A therapy chair travels along a low floor rail. This part closes the top of the rail, and people step on it.

Datum: the plane on which it rests, and the centre of the rail.
- It covers a frame of 1,140 x 380 mm.
- Supports: a tube 82.55 mm wide along the middle, and a 12.7 mm wide ledge across each end.
- M6 threads in the tube at 546 mm either way lengthwise and 25 mm either way across.
- The carriage's arms pass 2.8 mm below the datum plane, under both long edges. Its top plate passes 13.1 mm above, and its sides are 390 mm apart.
- A 1 mm rubber mat, 1,070 x 312 mm with fully rounded ends, is stuck on top. It must stay on when the rail is opened for greasing.
- A scale strip 9 mm high is stuck to one long edge.
- Load: a person of 160 kg, 1,600 N on one foot.
- Indoors, mopped daily. The machine must be light. 200 a year.

The part is a flat cover with room for 13.1 mm including the mat. I choose 9.53 mm plate: it gives the scale its 9 mm edge and leaves 2.6 mm between mat and carriage.

In 6061-T6 it weighs 11 kg; steel would be 32 kg. It is cut by laser to 1,140 x 380 mm, then drilled and countersunk, so no screw head stands in the carriage's way. The four screws lie beyond the mat's rounded ends, so the deck comes off with the mat in place.

The weak case is a foot on the long edge at mid-length, 149 mm outside the tube. Half the moment, 119 N m, twists each 570 mm half by 119,000 x 570 / (26,000 x 110,000) = 0.024 rad, which lowers the edge by about 3.5 mm. That is more than the 2.8 mm gap, so the deck may touch an arm standing close by. The deck tips on the tube's near edge, so its other long edge, 231 mm from there, rises by 0.024 x 231 = 5.5 mm, and the mat's edge, 197 mm from there, by 0.024 x 197 = 4.7 mm. The carriage's top plate is only 13.1 - 9.53 = 3.6 mm above the deck and 2.6 mm above the mat, so the deck may touch that as well, with the mat first, and the chair may bind and rub the mat until the foot is off. I accept both for the mass saved, subject to a test.

CAD program (build123d, mm):

```python
"""Deck."""

import math
from build123d import *

T10 = 9.53
CLEAR = {3: 3.4, 4: 4.5, 5: 5.5, 6: 6.6, 8: 9, 10: 11, 12: 13.5}
SINK = 2.24  # ISO 10642 head, in diameters
DECK_X0 = 160
DECK_X1 = 1300
DECK_W = 380
DECK_L = DECK_X1 - DECK_X0
DECK_SCREWS = [(x, y) for x in (-546, 546) for y in (-25, 25)]  # clear of the mat, so that the deck comes off for greasing


def span(size):
    return size if isinstance(size, tuple) else (-size / 2, size / 2)


def spot(axis, level, at):
    """The point at that level on an axis; at gives its other two coordinates, in the order x, y, z."""
    return Vector({"X": (level, at[0], at[1]), "Y": (at[0], level, at[1]), "Z": (at[0], at[1], level)}[axis])


def unit(way):
    return spot(way[-1], -1 if way[0] == "-" else 1, (0, 0))


def facing(way, level=0, at=(0, 0)):
    """A place whose z points that way."""
    return Location(Plane(spot(way[-1], level, at), x_dir=(0, 1, 0) if way[-1] == "X" else (1, 0, 0), z_dir=unit(way)))


def route(corners, closed=False):
    """Lines and arcs through (point, radius) corners."""
    stops = []
    for k, (p, r) in enumerate(corners):
        if not r:
            stops.append((p, None, p))
            continue
        back, on = (corners[k - 1][0] - p).normalized(), (corners[(k + 1) % len(corners)][0] - p).normalized()
        half = math.radians(back.get_angle(on)) / 2
        stops.append((p + back * (r / math.tan(half)), p + (back + on).normalized() * (r / math.sin(half) - r), p + on * (r / math.tan(half))))
    edges = []
    for k, (start, middle, end) in enumerate(stops):
        if middle is not None:
            edges.append(Edge.make_three_point_arc(start, middle, end))
        following = stops[(k + 1) % len(stops)][0]
        if (closed or k < len(stops) - 1) and (following - end).length > 1e-6:
            edges.append(Edge.make_line(end, following))
    return Wire(edges)


def outline(points, axis="Z", level=0):
    """A sketch across an axis; a point's third number is the radius of that corner."""
    return Face(route([(spot(axis, level, p), p[2] if len(p) > 2 else 0) for p in points], closed=True))


def oblong(x, y, r=0):
    (x0, x1), (y0, y1) = span(x), span(y)
    return [(x0, y0, r), (x1, y0, r), (x1, y1, r), (x0, y1, r)]


def prism(points, ends, axis="Z", mode=Mode.ADD):
    start, end = span(ends)
    extrude(outline(points, axis, start), amount=abs(end - start), dir=unit(axis) * math.copysign(1, end - start), mode=mode)


def rod(d, ends, at=((0, 0),), axis="Z", mode=Mode.ADD):
    start, end = span(ends)
    with Locations(*[facing(axis, (start + end) / 2, p) for p in at]):
        Cylinder(d / 2, abs(end - start), mode=mode)


def hole(d, ends, at=((0, 0),), axis="Z"):
    rod(d, ends, at, axis, Mode.SUBTRACT)


def countersunk(d, face, depth, at, axis="Z"):
    hole(CLEAR[d], (face, face + depth), at, axis)
    with Locations(*[facing(("-" if depth < 0 else "+") + axis, face, p) for p in at]):
        Cone(SINK * d / 2, CLEAR[d] / 2, (SINK * d - CLEAR[d]) / 2, align=(Align.CENTER, Align.CENTER, Align.MIN), mode=Mode.SUBTRACT)


with BuildPart() as deck:
    prism(oblong(DECK_L, DECK_W, 2), (0, T10))
    countersunk(6, T10, -T10, DECK_SCREWS)

result = deck.part
```
